We need the lid over the microphone array of an outdoor sonar base. Origin: the lid's middle, z from the floor; mm.

A 0.4 cloth covers the lid; outside it measures 76 × 191, corners R9, top z 26. The housing's top is at z 23, with a sunk floor at z 18.8 inside 66.6 × 181.6. A gasket round that opening must be squeezed to z 24.

The array board, 56.4 wide, y −80 to 85.6 (90.2 within x ±13.3), 2 thick, has its top at z 24 and edge notches Ø2.1 at (±28.2, −11). Its 0.5 ports form a 4.3 grid, 12 × 32, centred on (0, −11), without (2.15, −51.85), (−2.15, −26.05), (2.15, 4.05), (−2.15, 29.85). Capacitors at (0, 75) need 15 × 15 × 0.45.

Emitters, Ø9.9, end at z 23.9: x ±8, ±24, y −85.4. A rain membrane, 60 × 152 × 0.2, R3, centred on (0, −15.5), lies on top. Screws of 2.2 rise at (±30.8, ±21), (±30.8, ±66), (±16, ±88.3). Sound is 40 kHz. Yearly: 5,000.

The lid is black ASA, injection moulded, because it stands outdoors and carries 380 equal sound ways that must match from lid to lid. Its roof is 1.6 mm thick and lies flat on the board, so each port gets a horn only 1.4 mm long. The horn opens from 1.4 to 3.1 mm and leaves 1.2 mm of land between mouths for the membrane to hold on. The emitters' mouths are 5 mm, narrow enough to spread the sound widely.

The membrane lies in a recess 0.2 mm deep, flush with the roof, so no rim holds a puddle on it; but the roof is level, and drops can stay over the mouths until they dry. A 1.1 mm skirt rests on the housing and fixes the gasket's height at 1 mm.

Twelve bosses, 4.6 mm across, reach down to the sunk floor and take the screws from below, so no screw pierces the top. Two 2 mm pegs enter the board's notches at the array's middle and leave its ends free to slide. A shallow relief, 17 mm square, clears the capacitors, with 0.3 mm to spare at the corners of their 15 mm square. At 16 mm its R2 corners and sloped sides would cut in there by up to 0.4 mm, and a capacitor in that spot would hold the board off the roof.

The part in FreeCAD (millimetres):

```python
"""Array panel. The lid under the cloth. Every microphone has the same short horn up to the membrane, above all that stands round it;
the emitters' mouths are narrow, so that they sound the whole sky."""

import math
import FreeCAD as App
import Part
from FreeCAD import Vector

DRAFT = 1
EMITTER_H = 7.1
MEMBRANE_T = 0.2
BASE_TOP = 23
TOP_T = 2
PANEL_W = 76
PANEL_L = 191
PANEL_R = 9
PANEL_TOP = 26
PANEL_WALL, SKIRT_T, CLOTH_T, PANEL_BOSS_D = 1.6, 1.1, 0.4, 4.6
MIC_COLUMNS, MIC_ROWS, MIC_PITCH, ARRAY_Y = 12, 32, 4.3, -11  # half a wave at 40 kHz
POST_CELLS = [(5, 6), (6, 12), (5, 19), (6, 25)]  # column and row of the four posts under the board, which leave 380 microphones
HORN_THROAT, HORN_MOUTH, PING_MOUTH = 1.4, 3.1, 5
PINGERS, PINGER_PITCH, PINGER_Y = 4, 16, -85.4
SIDE_SCREWS = [(x, y) for x in (-30.8, 30.8) for y in (-66, -21, 21, 66)]
END_SCREW_Y = 88.3
MEMBRANE_W, MEMBRANE_L, MEMBRANE_R, MEMBRANE_Y = 60, 152, 3, -15.5
ARRAY_W = 56.4
ARRAY_T = 2
ARRAY_PIN_D = 2
FPGA_AT, FPGA_RELIEF = (0, 75), (17, 0.45)  # room in the panel's roof for the capacitors behind it, into the corners of their 15 mm square
BOARD_PILOT = 1.7
ARRAY_Z = PANEL_TOP - CLOTH_T - PANEL_WALL  # the board lies against the panel's roof
MEMBRANE_Z = PANEL_TOP - CLOTH_T - MEMBRANE_T
TRAY_Z = ARRAY_Z - 0.1 - EMITTER_H  # underside of the array's tray
ARRAY_GRID = {(i, k): ((i - (MIC_COLUMNS - 1) / 2) * MIC_PITCH, ARRAY_Y + (k - (MIC_ROWS - 1) / 2) * MIC_PITCH) for i in range(MIC_COLUMNS) for k in range(MIC_ROWS)}
ARRAY_PORTS = [at for cell, at in ARRAY_GRID.items() if cell not in POST_CELLS]
ARRAY_PINS = [(side * ARRAY_W / 2, ARRAY_Y) for side in (1, -1)]
PINGER_PLACES = [((k - (PINGERS - 1) / 2) * PINGER_PITCH, PINGER_Y) for k in range(PINGERS)]
REAR_SCREWS, PING_SCREWS = ([(side * PINGER_PITCH, end * END_SCREW_Y) for side in (1, -1)] for end in (1, -1))


def tan(degrees):
    return math.tan(math.radians(degrees))


def from_below(places):
    """Places on a board whose parts face the floor, as the pieces above and below it have them."""
    return [(-x, y) for x, y in places]


def drafted(outline, z, height, draft=DRAFT):
    """A prism from an outline at z, up by height, that narrows on its way."""
    width, length, at, radius = outline
    start = oblong(width, length, at, radius, z)
    if not draft:
        return Part.Face(start).extrude(Vector(0, 0, height))
    inset = height * tan(draft)
    end = oblong(width - 2 * inset, length - 2 * inset, at, radius - inset, z + height)
    return Part.makeLoft([start, end], True, True)


def pin(d, z, height, draft=DRAFT):
    """A round boss or core pin, d across at z, up or down by height, that narrows on its way."""
    ends = d / 2, d / 2 - abs(height) * tan(draft)
    return Part.makeCone(*ends, abs(height), Vector(0, 0, z), Vector(0, 0, math.copysign(1, height)))


def oblong(width, length, at, radius, z):
    """A rectangle with round corners, as a wire at z."""
    x, y = width / 2 - radius, length / 2 - radius
    corners = [(x, y), (-x, y), (-x, -y), (x, -y)]
    arcs = [
        Part.makeCircle(radius, Vector(at[0] + cx, at[1] + cy, z), Vector(0, 0, 1), 90 * k, 90 * (k + 1))
        for k, (cx, cy) in enumerate(corners)
    ]
    edges = []
    for k, arc in enumerate(arcs):
        following = arcs[(k + 1) % 4]
        edges.append(arc)
        edges.append(Part.makeLine(arc.valueAt(arc.LastParameter), following.valueAt(following.FirstParameter)))
    return Part.Wire(edges)


def panel_plan(inset):
    return PANEL_W - 2 * inset, PANEL_L - 2 * inset, (0, 0), PANEL_R - inset


def panel_body(inset):
    """The outside of the array panel, less inset all round."""
    top = PANEL_TOP - inset
    body = drafted(panel_plan(inset), BASE_TOP, top - BASE_TOP)
    return body.makeFillet(0.9 - inset, [e for e in body.Edges if e.CenterOfMass.z > top - 0.01])


def membrane_plan(grown):
    return MEMBRANE_W + 2 * grown, MEMBRANE_L + 2 * grown, (0, MEMBRANE_Y), MEMBRANE_R + grown


body, floor = panel_body(CLOTH_T), TRAY_Z + TOP_T

boss = pin(PANEL_BOSS_D, ARRAY_Z, floor - ARRAY_Z)
boss = boss.makeChamfer(0.3, [min(boss.Edges, key=lambda e: e.CenterOfMass.z)])
boss = boss.cut(pin(BOARD_PILOT, floor, ARRAY_Z - floor, 0.5))

# two locate the board by the middle of the array, and leave its ends free to slide
peg = pin(ARRAY_PIN_D, ARRAY_Z, 0.2 - ARRAY_T)
peg = peg.makeChamfer(0.4, [min(peg.Edges, key=lambda e: e.CenterOfMass.z)])

panel = body.cut(drafted(panel_plan(CLOTH_T + SKIRT_T), BASE_TOP, ARRAY_Z - BASE_TOP))
panel = panel.cut(drafted(membrane_plan(0.3), MEMBRANE_Z, MEMBRANE_T, 0))
panel = panel.cut(drafted((FPGA_RELIEF[0], FPGA_RELIEF[0], FPGA_AT, 2), ARRAY_Z, FPGA_RELIEF[1], 30))

horns = [
    Part.makeCone(HORN_THROAT / 2, HORN_MOUTH / 2, MEMBRANE_Z - ARRAY_Z, Vector(x, y, ARRAY_Z))
    for x, y in from_below(ARRAY_PORTS)
]
mouth = pin(PING_MOUTH, MEMBRANE_Z, ARRAY_Z - MEMBRANE_Z)
mouths = [mouth.translated(Vector(x, y, 0)) for x, y in PINGER_PLACES]
panel = panel.cut(horns + mouths)

bosses = [boss.translated(Vector(x, y, 0)) for x, y in SIDE_SCREWS + REAR_SCREWS + PING_SCREWS]
pegs = [peg.translated(Vector(x, y, 0)) for x, y in ARRAY_PINS]
panel = panel.multiFuse(bosses + pegs).removeSplitter()

result = panel
Part.show(result)
```
